This is the front right piece of a wafer aligner's top deck. It keeps fingers and dirt out and bears no more than a hand during cleaning.

Datum is the spindle axis, x to the right, y to the rear, heights from the plane on which the deck lies. The walls below it run through (0, -89), (39, -89), (112, -46.9) and (112, 105), with 3 mm outside bends; finish flush with them. Other deck pieces meet it at x = 0 and y = 105.

A disc of radius 55 turns in the deck's plane. A cap of radius 59 turns above it, its skirt 3.5 mm up. The disc is already there when the deck goes on from the side. M3 threads wait at (9, 97), (101, 97) and (105.5, 16). A sensor head, 4 mm in x by 17 in y with 1 mm corners, comes up through the deck at (104, -38).

Clean air should seep down through the gaps. 300 a year.

A flat plate does this job, so I laser-cut it from 5052-H32 and anodise it; there is nothing to bend. The cap's skirt sets the limit on thickness. At 2 mm the plate is stiff enough for a hand, by judgement, and leaves 1.5 mm under the skirt.

Round the disc I cut an arc of radius 56. The 1 mm gap lets air in, and the cap overhangs the edge by 3 mm, so nothing drops straight through. Because the arc is open toward the middle, the plate comes in from the side. It passes above the sensor head and is then lowered over it, before the cap goes on.

The outline follows the walls with their 3 mm corners. Along both seams I take off 0.2 mm, which makes a 0.4 mm joint with a neighbour cut the same way. The sensor head gets a window of 5 x 18 mm, half a millimetre clear all round. Three 3.4 mm holes take the screws.

The part in CadQuery (millimetres):

```python
"""Right front deck."""

from math import radians, tan
import cadquery as cq

CLEARANCE = {2: 2.4, 2.5: 2.9, 3: 3.4, 4: 4.5, 5: 5.5}
HALF_W = 112
NOSE_Y, NOSE_HALF, NOSE_ANGLE = -89, 39, 30
SHOULDER_Y = NOSE_Y + (HALF_W - NOSE_HALF) * tan(radians(NOSE_ANGLE))
SHEET = 1.5
SEAM = 0.4
WINDOW_PLAY = 1
BEND, INNER_W = 2 * SHEET, HALF_W - SHEET
CORNER_Y = 16
DECK_T = 2
DECK_SEAM_Y = 105
DECK_WINDOW_R = 1.5
BAR = 10
CORNER_BLOCK = (INNER_W - BAR / 2, CORNER_Y)
BEAM_Y = 103.5
BEAM_SCREWS = [(101, BEAM_Y - 6.5), (9, BEAM_Y - 6.5)]
DECK_SCREWS = [*BEAM_SCREWS, CORNER_BLOCK]
ROTOR_R = 55
FIBRE = (104, -38)
FIBRE_L = 17
FIBRE_T = 4

side_y, rear_y = SEAM / 2, DECK_SEAM_Y - SEAM / 2

deck = (
    cq.Workplane("XY")
    .polyline([(side_y, NOSE_Y), (NOSE_HALF, NOSE_Y), (HALF_W, SHOULDER_Y), (HALF_W, rear_y), (side_y, rear_y)])
    .close()
    .extrude(DECK_T)
    .edges("|Z")
    .edges(cq.selectors.BoxSelector((NOSE_HALF - 1, NOSE_Y - 1, -1), (HALF_W + 1, SHOULDER_Y + 1, DECK_T + 1)))
    .fillet(BEND)
)

deck = (
    deck.faces(">Z").workplane(origin=(0, 0, 0))
    .pushPoints([(0, 0)]).hole(2 * (ROTOR_R + WINDOW_PLAY))  # the hub cap overhangs this gap as a labyrinth
    .pushPoints(DECK_SCREWS).hole(CLEARANCE[3])
)

fibre_window = (
    cq.Workplane("XY", origin=(*FIBRE, DECK_T / 2))
    .box(FIBRE_T + WINDOW_PLAY, FIBRE_L + WINDOW_PLAY, 2 * DECK_T)
    .edges("|Z")
    .fillet(DECK_WINDOW_R)
)

result = deck.cut(fibre_window)
```
